- Carries a walking robot's foot below its ankle servo, and lets the foot tilt sideways.
- Datum: ankle axis, along x; z up.
- Servo discs: 20 mm, outer faces at x = ±19, four holes on a 14 mm circle at 45°; 2.2 x 6 screws must end inside the 4 mm discs. One disc drives, the other idles. The servo's nose sweeps a 14.5 mm radius. Its case is 24.7 wide, stays within x = ±17 beside the discs, reaches 35.1 above the axis and swings 120° each way.
- Foot pivot: M4 screw along y at z = -29.5, between lugs 20.8 apart. The foot leaves a round space of 19 mm diameter there.
- The foot's top lies 7 below the pivot. Two rubber bumpers stand 15.5 outboard, tops 1.4 below it. Wanted tilt: 34° until the yoke meets the inner side, 18° until it meets the bumpers.
- Loads: 1.9 N m about x, 13 N of weight.
- Indoor floors, some dust; 40 a year.

The two axes cross at right angles, 29.5 mm apart, so the piece is a fork with an eye under its bridge. Printed in PLA on its side, it has its layers running through both cheeks, and the pivot bore stands upright and is easily drilled to 4.3 mm. The plastic itself is the bearing for this slow swing.

The eye is 18 mm across and 20 long, which leaves 0.5 mm around it and 0.4 mm at each lug. From the eye the underside rises outward, from 27.6 to 23.8 mm below the ankle axis. That slope gives the foot its 34° and 18°.

One cheek receives all the torque and twists the bridge, about 5.2 mm thick at its thinnest: 1,900 / (0.28 × 20 × 5.2²) = 13 MPa. The cheeks are 4 mm thick, with counterbores that leave the screws 3.4 mm in the disc. Crescents inside them line up the discs.

CAD program (build123d, mm):

```python
"""Ankle yoke."""

import math
from build123d import *

LINK = 60  # how far down the trimming outline reaches, well past the eye
ANKLE_DROP = 29.5  # ankle axis to foot pivot
DISC_D = 20
DISC_OUT = 19
DISC_CIRCLE = 14
CLEAR = 2.4
M4_CLEAR = 4.3
SNUG = 0.1
FORK_OUT, CHEEK_W, CHEEK_EDGE, FORK_ROOT = 23, 20, 1.2, 3.5
FORK_FLOOR = 20.4  # below the fork's axis
CHEEK_SEAT, CHEEK_BORE = 21.6, 4.6  # the blunt screws take 3.4 of the 4 mm disc, 3.1 of it in full thread, and stay 0.9 off the case
CRADLE_H, CRADLE_W, CRADLE_T = 1.2, 14, 2  # a crescent inside each cheek, on which the disc's rim stops with the holes in line
YOKE_SHOULDER, YOKE_SLOPE_END, YOKE_NECK, YOKE_BLEND = 23.8, 27.6, 8, 5
LUG_D = 18
CUT = Mode.SUBTRACT


def rods(axis, places, d, span, mode=Mode.ADD):
    """Round bosses or holes along an axis; places are in the other two coordinates, in the order x, y, z."""
    k = "xyz".index(axis)
    turn = ((0, 90, 0), (90, 0, 0), (0, 0, 0))[k]
    with Locations(*[(*p[:k], sum(span) / 2, *p[k:]) for p in places]):
        Cylinder(d / 2, abs(span[1] - span[0]), rotation=turn, mode=mode)


def both(v):
    return (-v, v)


DISC_HOLES = [(DISC_CIRCLE / 2 * math.cos(math.radians(a)), DISC_CIRCLE / 2 * math.sin(math.radians(a))) for a in (45, 135, 225, 315)]


def fork(underside, eye=False):
    """Two round-ended cheeks on a bridge, about the joint's axis x. underside: corners (x, z, radius) from the cheek to the middle."""
    half = [(DISC_OUT, -FORK_FLOOR, FORK_ROOT), (DISC_OUT, CHEEK_W, 0), (FORK_OUT, CHEEK_W, 0), *underside]
    corners = half + [(-x, z, r) for x, z, r in reversed(half)]
    with BuildPart() as part:
        with BuildSketch(Plane.XZ) as profile:
            Polygon(*[c[:2] for c in corners], align=None)
            if eye:
                with Locations(Pos(0, -ANKLE_DROP) * Rot(0, 0, 90)):
                    Circle(LUG_D / 2)
            for x, z, r in corners:
                if r:
                    fillet(profile.vertices().sort_by_distance((x, z, 0))[0], r)
        extrude(amount=CHEEK_W / 2, both=True)
        with BuildSketch(Plane.YZ):
            Circle(CHEEK_W / 2)
            Rectangle(CHEEK_W, LINK, align=(Align.CENTER, Align.MAX))
        extrude(amount=FORK_OUT, both=True, mode=Mode.INTERSECT)
        sides = [f for f in part.faces() if f.center().Z > 0 and f.geom_type == GeomType.CYLINDER or abs(abs(f.center().Y) - CHEEK_W / 2) < 1e-6]
        outline = [e for f in sides for e in f.edges() if sum(any(e.is_same(o) for o in g.edges()) for g in sides) == 1 and len(e.vertices()) == 2]
        fillet([e for e in outline if e.center().Z < 0 or e.geom_type == GeomType.CIRCLE], CHEEK_EDGE)
        for x in (-DISC_OUT, DISC_OUT - CRADLE_H):
            with BuildSketch(Plane.YZ.offset(x)):
                Circle(DISC_D / 2 + SNUG + CRADLE_T)
                Circle(DISC_D / 2 + SNUG, mode=CUT)
                Rectangle(CRADLE_W, DISC_D, align=(Align.CENTER, Align.MAX), mode=Mode.INTERSECT)
            extrude(amount=CRADLE_H)
    return part.part


def cheek_holes(axis):
    """Four counterbored holes in each cheek, on the disc's 14 mm circle."""
    rods(axis, DISC_HOLES, CLEAR, both(FORK_OUT), CUT)
    for e in (1, -1):
        rods(axis, DISC_HOLES, CHEEK_BORE, (e * CHEEK_SEAT, e * (FORK_OUT + 1)), CUT)


with BuildPart() as part:
    add(fork([(FORK_OUT, -YOKE_SHOULDER, FORK_ROOT + 1), (YOKE_NECK, -YOKE_SLOPE_END, YOKE_BLEND)], eye=True))
    cheek_holes("x")
    rods("y", [(0, -ANKLE_DROP)], M4_CLEAR, both(CHEEK_W), CUT)
    chamfer([e for e in part.edges().filter_by(GeomType.CIRCLE) if abs(e.radius - M4_CLEAR / 2) < 1e-6], 0.4)

result = part.part
```
